- Yearly need: sheets for 1,500 stators of a robot's joint motor.
- Job: lead the magnetic flux through 24 coils, one on each tooth.
- Inside: an aluminium tube, 40.9 mm across, with a flat 20.05 mm from the axis that sets the angle. The stack is bonded on.
- Outside: a ring of 28 magnets, 59.7 mm across inside, turning at up to 2,560 rpm.
- Stack length: about 11 mm, to match the magnets.
- Coils: 21 turns of 0.56 mm wire each, wound from outside through the slot mouths, over 0.15 mm of insulation.
- Torque: 0.7 N m continuous, 2.1 N m at peak.
- Losses must stay low; heat leaves through the tube.

With 14 pole pairs at 2,560 rpm the flux alternates at 2,560 / 60 × 14 = 597 Hz. Thin sheet keeps eddy currents down, so I choose M270-35A, 0.35 mm thick; 31 sheets make 10.85 mm. At 46,500 a year a progressive die pays, and it repeats the air gap on every sheet.

The outside is 59 mm, for a gap of 0.35 mm to the magnets. The bore is 41 mm, with 0.05 mm all round for the bond, and its flat follows the tube's.

Teeth are 2.8 mm wide. A tooth's flux splits both ways behind it, so the back iron needs half of that, 1.4 mm; it has 1.6 mm.

Each slot offers about 22.7 mm² behind the tooth tips. Two coil sides hold 42 × 0.246 = 10.3 mm² of copper, a fill of 45 %. The 1.8 mm mouth passes the wire. Slot corners are rounded to 0.3 mm.

The model, in CadQuery:

```python
"""Stator lamination."""

from math import cos, radians, sqrt, tan
import cadquery as cq

TUBE_R = 20.45
TUBE_FLAT = 20.05
SLIP = 0.05
SLOTS = 24
STATOR_R, BACK_IRON_R, SHOE_R, TOOTH_W, SLOT_MOUTH, SLOT_CORNER = 29.5, 22.1, 28.5, 2.8, 1.8, 0.3
SHEET_T = 0.35


def stator_slot():
    """One slot, on +x between two teeth; its mouth runs out past the rim."""
    half = 180 / SLOTS
    flank = lambda x: x * tan(radians(half)) - TOOTH_W / 2 / cos(radians(half))
    side = [(BACK_IRON_R, flank(BACK_IRON_R)), (SHOE_R - 0.4, flank(SHOE_R - 0.4)), (SHOE_R + 0.2, SLOT_MOUTH / 2),
            (STATOR_R + 1, SLOT_MOUTH / 2)]
    return [(x, -y) for x, y in side] + side[::-1]


def stator_bore():
    r, flat = TUBE_R + SLIP, TUBE_FLAT + SLIP
    y = sqrt(r**2 - flat**2)
    return cq.Workplane("XY").moveTo(-flat, -y).threePointArc((r, 0), (-flat, y)).close().extrude(SHEET_T)


def slot_outline():
    points = stator_slot()
    return cq.Sketch().polygon(points + points[:1]).vertices().fillet(SLOT_CORNER)


slot = cq.Workplane("XY").placeSketch(slot_outline()).extrude(SHEET_T).val()
slots = (
    cq.Workplane("XY")
    .polarArray(0, 180 / SLOTS, 360, SLOTS)
    .eachpoint(lambda loc: slot.moved(loc))
)

# insulated, and glued in the stack
sheet = cq.Workplane("XY").circle(STATOR_R).extrude(SHEET_T).cut(stator_bore()).cut(slots)

result = sheet
```
